A drone's battery current meets on copper bars under a plywood deck, right above the camera. Design the cover that shuts in the bare metal.

- Datum: the deck's underside at the middle of the bars; x right, y forward, depth downward.
- Bars and their base fill x = ±57, y = ±31.5. Stud tips reach 13.4 mm deep.
- Two M3 threads at x = 0, y = ±11, in posts ending 13.8 mm deep.
- Leads leave to the rear at x = ±18, to both sides at y = 0, and forward at x = 48 (7 mm thick) and x = -42 (a bundle about 20 mm wide). A fuse holder 10 mm wide passes the rear at x = 46.
- The camera's cradle hangs with its top face 18 mm deep, round a window at x = ±50, y = -22 to 20; the camera's own top is 20.5 mm deep. In a landing on the drone's back the cradle must be stopped within 3 mm: 3 kg at 25 g, 740 N upward.
- 200 a year.

Two jobs meet here: insulating the bars and catching the cradle. An open box in PA12 does both, since nylon doesn't conduct and its walls can stand on the deck. Printing suits the seven cable openings.

The box is 119 × 66.5 mm with walls and floor of 1.5 mm, which leaves 1 mm beside the base at the ends. It is 15.3 mm high, so the floor rests on the posts and clears the studs by 0.4 mm. The cradle then meets it after 2.7 mm. The screws' button heads, 1.65 mm high, stand in the cradle's window and even then stay 0.85 mm off the camera.

The walls can carry that blow to the deck without help from the posts. The openings take 99 mm from a perimeter of about 370 mm, and the rest has some 400 mm² of section: 740 N gives 1.8 MPa.

Each opening is a notch from the deck's side, so the cover goes on over leads already bolted down. A sill 1.5 mm high stays under each notch and keeps the floor's edge stiff.

The part in CadQuery (millimetres):

```python
"""Bus cover. Shuts in all bare metal of the bus. Its walls stand on the deck and stop the camera's cradle after 2.7 mm.
Here z points up, and the brief's datum lies at (0, 91, 34.5)."""

import cadquery as cq

PLY_THIN = 3
DECK_Z = 36
BAR_X = 18
BAR_YS = (69, 91, 113)
BAR_END = 8
SHORT_BAR = 24
STUD_L = 12
FUSE_PITCH = 30
BASE_FLOOR = 1.4
COVER = (119, 66.5)
COVER_T = 1.5
COVER_SCREWS = [(0, sum(ys) / 2) for ys in zip(BAR_YS, BAR_YS[1:])]
FEED_FUSE = (10, 22, 8)
FEED_FUSE_AT = (46, 65)
OVER = (True, True, False)

DECK_UNDER = DECK_Z - PLY_THIN / 2
BAR_TOP = DECK_UNDER - BASE_FLOOR
COVER_Z = BAR_TOP - STUD_L - 0.4
SHORT_BAR_AT = (BAR_X + FUSE_PITCH, BAR_YS[-1] + BAR_END - SHORT_BAR / 2)

(wide, long), middle = COVER, BAR_YS[1]
notches = [*((k * BAR_X, middle - long / 2, 12, 6) for k in (-1, 1)), (FEED_FUSE_AT[0], middle - long / 2, FEED_FUSE[0] + 1, 6), *((k * wide / 2, middle, 6, 14) for k in (-1, 1)),
           (SHORT_BAR_AT[0], middle + long / 2, 11, 6), (6 - SHORT_BAR_AT[0], middle + long / 2, 25, 6)]

pocket = (
    cq.Workplane("XY", origin=(0, middle, COVER_Z))
    .box(wide - 2 * COVER_T, long - 2 * COVER_T, 20, centered=OVER)
    .edges("|Z").fillet(4 - COVER_T)
)
screw_holes = (
    cq.Workplane("XY", origin=(0, 0, COVER_Z - COVER_T))
    .pushPoints(COVER_SCREWS)
    .circle(3.4 / 2)
    .extrude(2 * COVER_T)
)
cover = (
    cq.Workplane("XY", origin=(0, middle, COVER_Z - COVER_T))
    .box(wide, long, DECK_UNDER - COVER_Z + COVER_T, centered=OVER)
    .edges("|Z").fillet(4)
    .cut(pocket)
    .cut(screw_holes)
)
for x, y, *size in notches:
    cover = cover.cut(cq.Workplane("XY", origin=(x, y, COVER_Z + 1.5)).box(*size, 20, centered=OVER))

result = cover
```
